Two of these packs, one behind the other, give the heat of an inverter's power modules to a stream of air.

- Seat: a pocket 190.8 mm along the air, 455.15 across and 0.5 deep, in a nickel-plated aluminium plate. Heat comes up through its floor, 2760 W a pack, at up to 125 °C.
- Above: a foam strip, 10 mm thick when free, is carried on a face 131.5 mm above the pocket floor. It seals on the pack's top when squeezed by 25 to 40 %.
- Air: 0.24 m³/s along the 190.8 mm side. Wall friction may take 60 Pa a pack.
- Flat heat pipes in the plate lie flush with the pocket floor and must touch the pack too.
- The press takes no plate longer than 300 mm.
- 2,000 packs a year.

Thin fins close together give the most surface, and 2,000 packs a year carry a stamping die. The pack has 166 fins of 0.6 mm 1050 sheet at 2.75 pitch. That makes it 454.35 wide and 190 long, 0.4 clear of the pocket all round and well inside the press's limit.

Each fin has a flange at top and bottom that reaches the next fin. The lower flanges form a closed floor for solder over plate and pipes; nickel plating lets the solder wet. The upper ones form a closed roof for the foam to press on. At 125 high the pack leaves the foam 6.5 mm, a squeeze of 35 %.

Flanges that only butt against the next fin would leave 166 loose fins before soldering, and loose tops after it. So each flange has two zipper locks, 30 mm from its ends. A tongue 3 mm wide passes through a notch in the next fin, and its T-shaped head, 5 x 0.8, hooks behind that fin in an opening in its flange. The die stacks the fins with the tongues a little raised, then presses them flush with the pack's floor and roof. Each head has 0.1 of room at its ends and tip. Solder fills these gaps in the floor; in the roof they come to 2.2 cm², 0.5 % of the channels' section.

The first fin has no openings. The last has no flanges to take the heads, which would foul the pocket's wall, so there the tongues end flush with the fin's face and are peened into its notches.

The 165 channels are 2.15 x 123.8, 0.044 m² together, so the air runs at 5.5 m/s. Friction is about 12 x 1.9e-5 x 5.5 x 0.19 / 0.00215² = 52 Pa.

CAD program (CadQuery, mm):

```python
"""Fin pack, with the zipper locks that hook each fin to the next.

Each fin's two flanges reach the next fin and close the floor and roof of a channel.
"""

import cadquery as cq

fin_count, fin_t, fin_pitch, fin_h = 166, 0.6, 2.75, 125
pack_l = 190
pack_w = (fin_count - 1) * fin_pitch + fin_t

# Zipper locks: a tongue 3 wide on each flange passes a notch in the next fin and hooks behind it with a T head.
# Fins are drawn as one where they touch, so a lock shows as the gap round its head.
lock_inset, head_w, head_l, lock_gap = 30, 5, 0.8, 0.1

pack = (
    cq.Workplane("YZ", origin=(-pack_l / 2, 0, fin_h / 2))
    .rect(pack_w, fin_h)
    .rarray(fin_pitch, 1, fin_count - 1, 1)
    .rect(fin_pitch - fin_t, fin_h - 2 * fin_t)
    .extrude(pack_l, clean=False)
)

# The gap round one head, which lies against the back of a fin centred on y = 0
side, back, tip = head_w / 2, fin_t / 2, fin_t / 2 + head_l
gap = (
    cq.Workplane("XY")
    .polyline([
        (-side - lock_gap, back), (-side - lock_gap, tip + lock_gap),
        (side + lock_gap, tip + lock_gap), (side + lock_gap, back),
        (side, back), (side, tip), (-side, tip), (-side, back),
    ])
    .close()
    .extrude(fin_t)
    .val()
)

# The first fin has no tongues to take, and the last has no flanges for the heads
gaps = (
    cq.Workplane("XY")
    .rarray(pack_l - 2 * lock_inset, fin_pitch, 2, fin_count - 2)
    .eachpoint(lambda place: gap.moved(place))
)
pack = pack.cut(gaps, clean=False).cut(gaps.translate((0, 0, fin_h - fin_t)), clean=False)

result = pack
```
